When power fails, a pin springs up beside a robot joint's motor shaft and must catch something that turns with it. Design that catch.

It sits on a 35 mm shaft between two friction washers, 45 mm across, which press it with 550 N (friction 0.2), so it slips once caught. From its lower face, z = 0, the pin's 6 mm nose ends at z = -1 when withdrawn and at z = +2 when raised. The pin's centre is 50 mm from the shaft's. A fixed fence stands at radius 50.2.

The shaft may be running at 2020 rpm, and may turn at most 130° between the pin's being up and the catch. The catch meets the pin at full speed, so its own inertia counts. The space is dry. There are two in each arm, 2000 a year.

Three arms catch within 120°; two would allow 180°. More would only add inertia and shorten the gaps into which the pin must rise.

It is laser-cut from spring steel strip 1.5 mm thick, bought hardened and tempered to 50 HRC. The raised pin reaches 2 mm, so it covers the full thickness. The hub is as wide as the washers, 45 mm, with a 35.3 mm hole that turns freely on the shaft.

The arms end at radius 48.5. That overlaps the nose, which begins at 47, by 1.5 mm and clears the fence by 1.7 mm. They taper from 8 mm at the root to 2 mm at the tip, to keep weight off the rim and let them spring.

Slip torque is 2 x 0.2 x 550 x 20 mm = 4.4 N m, about 92 N at the tip. At the root that bends with 92 x 25.5/16 = 147 MPa. The blow is far harder. At 2020 rpm the catch, with an inertia of 9.2 kg mm², carries 0.21 J. An arm's tip yields 1 mm to about 1400 N, so with hub and pin taken as rigid the force peaks near 92 + 770 = 860 N, which is 1370 MPa at the root. Soft strip would bend; at 50 HRC it bears about 1500 MPa. That leaves little to spare, so the first catches must be run into the pin at full speed and checked for bent arms and hubs. 6 mm fillets ease the roots.

CAD program (build123d, mm):

```python
"""Large brake star."""

import math
from types import SimpleNamespace as Sizes
from build123d import *

SLIP = 0.05
LARGE_RING = Sizes(m=6, n=10, r=64, bore=112, play=2 * SLIP, pilot=8, hub=108, thick=11, keyhole=12.4, bolt=16, washer=(11, 1.6), head=(10, 4), dog=4, align_length=20,
                   lip=3, root=3.5, align=5, align_seat=72, setback=4.5)
WINDING_ROOM = 1.5
SHIM_GAP = 1
STAR_THICK = 1.5
STAR_TIP = 2
STAR_SHORT = 1.5
STAR_FILLET = 6
FRICTION_WIDTH = 5
BOARD_RISE = 15
BOARD = 1.6


def joint_sizes(**given):
    """A joint lies along z, from its output face at 0 to its cap; the port looks along +x."""
    s = Sizes(**given)
    s.winding_z = s.seat + s.plate + WINDING_ROOM
    s.stack_z = s.winding_z + s.end_turn
    s.stack_top = s.stack_z + s.stack
    s.cup_top = s.stack_top + s.end_turn + WINDING_ROOM
    s.deck = s.cup_top + s.bearing[2] + SHIM_GAP + 2
    s.spoke = s.deck - s.cup_top
    s.board_top = s.deck + BOARD_RISE + BOARD
    s.cover_z = s.board_top + s.cover_rise
    s.post_top = s.deck + s.post
    return s


LARGE = joint_sizes(
    name="Large", r=75.5, top=177, rim=140, h=90, port=86, port_r=75.5, neck_r=74, flare=6, cap_edge=7, post_r=65, post_angles=(30, 90, 150, 210, 270, 330), align_turn=0,
    seam=11.5,  # wide enough for a standard spanner
    ring=LARGE_RING, wall=4.5, skirt_r=72, bulkhead=10, plate=4, plate_r=60, post=53, board_r=69.5, board_flat=61, cover_r=40, cover_rise=15,
    mount_r=55, mount_angles=(46, 168, 314, 240), fence_arc=60, plug_y=(9, 23, -11), shaft_plugs=((17, -51), (20, 50)),
    gear=32, gear_r=40.5, spline_z=12, spline=14, spline_r=55, race_z=28, race_r=71, race_play=0.03, brim=4, seat=54,
    fix_r=66, fix_n=12, screw=5, fix_length=35, out_r=50, out_seat=1.5, out_length=35,
    stator_r=42.5, gap_r=31.5, rotor_bore=51, stack=34, end_turn=5, stator_rim=2.2,
    bearing=(40, 50, 6), shaft_end=35, shaft_bore=29, clip=(33, 1.5, 3.9), tube_d=26, brake_r=50, brake_angle=120, disc_r=30, magnet_r=24, bundle=4.6,
    cap_wall=3, cam_press=0.04, key=(3, 8), tube_bearing=(25, 32, 4), cup_press=0.025, star_arms=3, star_arm=(8, 6),
    clutch=(5, 0.7, 550),  # the brake's wave spring: waves, thickness, newtons
    rated=280, peak=330, speed=120, motor_torque=3.5, motor_amps=17, gear_grams=3100, motor_grams=930)
s = LARGE

hub, tip, (root, waist) = s.shaft_end / 2 + FRICTION_WIDTH, s.brake_r - STAR_SHORT, s.star_arm
with BuildPart() as star:
    with BuildSketch(mode=Mode.PRIVATE) as arm:
        with BuildLine():
            flanks = [ThreePointArc((hub - 1, side * root), ((hub + tip) / 2, side * waist), (tip, side * STAR_TIP)) for side in (-0.5, 0.5)]
            for end in (0, 1):
                Line(flanks[0] @ end, flanks[1] @ end)
        make_face()
    with BuildSketch() as outline:
        Circle(hub)
        with PolarLocations(0, s.star_arms):
            add(arm.sketch)
        fillet([v for v in outline.vertices() if math.hypot(v.X, v.Y) < hub + 0.1], STAR_FILLET)
        Circle(s.shaft_end / 2 + 0.15, mode=Mode.SUBTRACT)
    extrude(amount=STAR_THICK)

result = star.part
```
